Two of these carry the 24 V supply, up to 1.3 A, from a cable plug into a circuit board in a valve's terminal base. The plug accepts a blade 6.3 mm wide and 0.8 mm thick. Heights count from the board's upper face: the board is 1 mm thick with two 1.7 mm plated holes 5 mm apart, it rests on a 1.5 mm rubber gasket that is open round these holes, and bare metal lies 2.5 mm below the datum. The base's plastic roof runs from 3.5 to 5.5 mm with a slot of 1.0 × 6.5 mm, and the blade must stand 11 mm above it. Plugging and unplugging must not load the soldered joints. With 20,000 valves a year, the need is 40,000 blades.

The plug fixes the upper end, so the work lies in keeping its forces off the solder.

The blade is blanked flat from 0.8 mm brass C260 strip, which conducts and springs well, and is tinned for contact and soldering. No bend is needed.

Between board and roof it widens to 8.5 mm over the full 3.5 mm. When the plug is pulled off, these shoulders meet the roof with 1 mm of overlap on each side of the slot. When it is pushed on, their lower edge stands on the board.

Two tails, 1.2 mm wide and 5 mm apart, go through the board. They measure 1.44 mm corner to corner, so they drop into the 1.7 mm holes, and two of them stop the blade turning. They stand 0.5 mm out below the board for the solder and stay 1 mm clear of the metal. The tip's corners are rounded to 1.5 mm to lead into the plug.

CAD program (build123d, mm):

```python
"""Contact blade. Heights run along y from the bare metal, 2.5 mm below the board's upper face."""

from build123d import *

BASE_H = 8
BASE_WALL = 2
BLADE_W = 6.3
BLADE_T = 0.8
BLADE_PROUD = 11
BLADE_R = 1.5
TAIL_W = 1.2
TAIL_PITCH = 5
TAIL_Z = 1
WING_W = 8.5
WING_R = 0.4
GASKET_T = 1.5
BOARD_T = 1

foot, roof, upright = GASKET_T + BOARD_T, BASE_H - BASE_WALL, (Align.CENTER, Align.MIN)
with BuildPart() as blade:
    with BuildSketch():
        with Locations((0, foot)):
            RectangleRounded(BLADE_W, BASE_H + BLADE_PROUD - foot, BLADE_R, align=upright)
            RectangleRounded(WING_W, roof - foot, WING_R, align=upright)
        with Locations((0, TAIL_Z)), GridLocations(TAIL_PITCH, 0, 2, 1):
            RectangleRounded(TAIL_W, roof - TAIL_Z, WING_R, align=upright)
    extrude(amount=BLADE_T)

result = blade.part
```
